Welded machine frames of up to 700 kg are craned onto lorries and into factories. Each needs fixed points for the crane.
- The point sits on the top face of a steel box section, on its centreline. Some sections are 60 mm wide with a 3 mm wall, others 40 mm wide with a 5 mm wall. The frames' walls lean back 6°, so these faces slope 6° from level: along the 60 mm sections, and across the 40 mm ones.
- It takes a shackle with a pin of up to 30 mm.
- Load: 5.2 kN, straight up. That is half of 700 kg with half as much again for snatching; a spreader beam keeps the slings upright.
- It stays on the frame for later moves.
- Needed: 125 a year.

A flat plate welded upright along the tube carries an upright pull with little bending, so I cut the eye from 10 mm S235 by laser. It needs no other step.

The hole is 34 mm, which lets a 30 mm pin in with room to tilt. A 64 mm ring round it leaves 15 mm of metal on each side: 5,200 N over 2 x 15 x 10 mm is 17 MPa. The foot is 50 mm long, to spread the pull along the thin tube wall, and tapers to a neck of about 33 mm under the ring. There the stress is 16 MPa.

On the 40 mm sections the 6° lean turns 540 N of the pull sideways. At 48 mm above the tube that puts 26 N m on the foot, or 31 MPa. With 10 MPa from the pull itself it makes just over 40 MPa, far below the 235 MPa at which S235 yields. On the 60 mm sections the lean runs along the plate and adds only 6 MPa.

The weakest spot is the 3 mm wall, which bends between the plate and the tube's corners. For a plate along a box section it yields at 235 x 3² x (2 x 50/60 + 4 x √(1 - 10/60)), or about 11,000 N. That is about twice the load, so the eye must not be used for heavier frames on this tube.

The hole's centre stands 48 mm above the tube, which leaves room for the shackle's eyes on both sides of the plate. At 10 mm thick the plate fits the narrower 40 mm section with space for a weld on both sides.

CAD program (FreeCAD, mm):

```python
"""Lifting eye. It is drawn lying flat: x runs along the tube, y points up from the tube's top face, and the plate's middle, z = 5, stands on the tube's centreline."""

import FreeCAD as App
import Part
from FreeCAD import Vector


def prism(corners, height):
    points = [Vector(x, y, 0) for x, y in corners]
    return Part.Face(Part.makePolygon(points + points[:1])).extrude(Vector(0, 0, height))


def disc(d, z0, z1, x=0, y=0):
    return Part.makeCylinder(d / 2, z1 - z0, Vector(x, y, z0))


eye = prism([(-25, 0), (25, 0), (15, 25), (-15, 25)], 10)
eye = eye.fuse(disc(64, 0, 10, 0, 48)).removeSplitter()
eye = eye.cut(disc(34, 0, 10, 0, 48))

result = eye.removeSplitter()
Part.show(result)
```
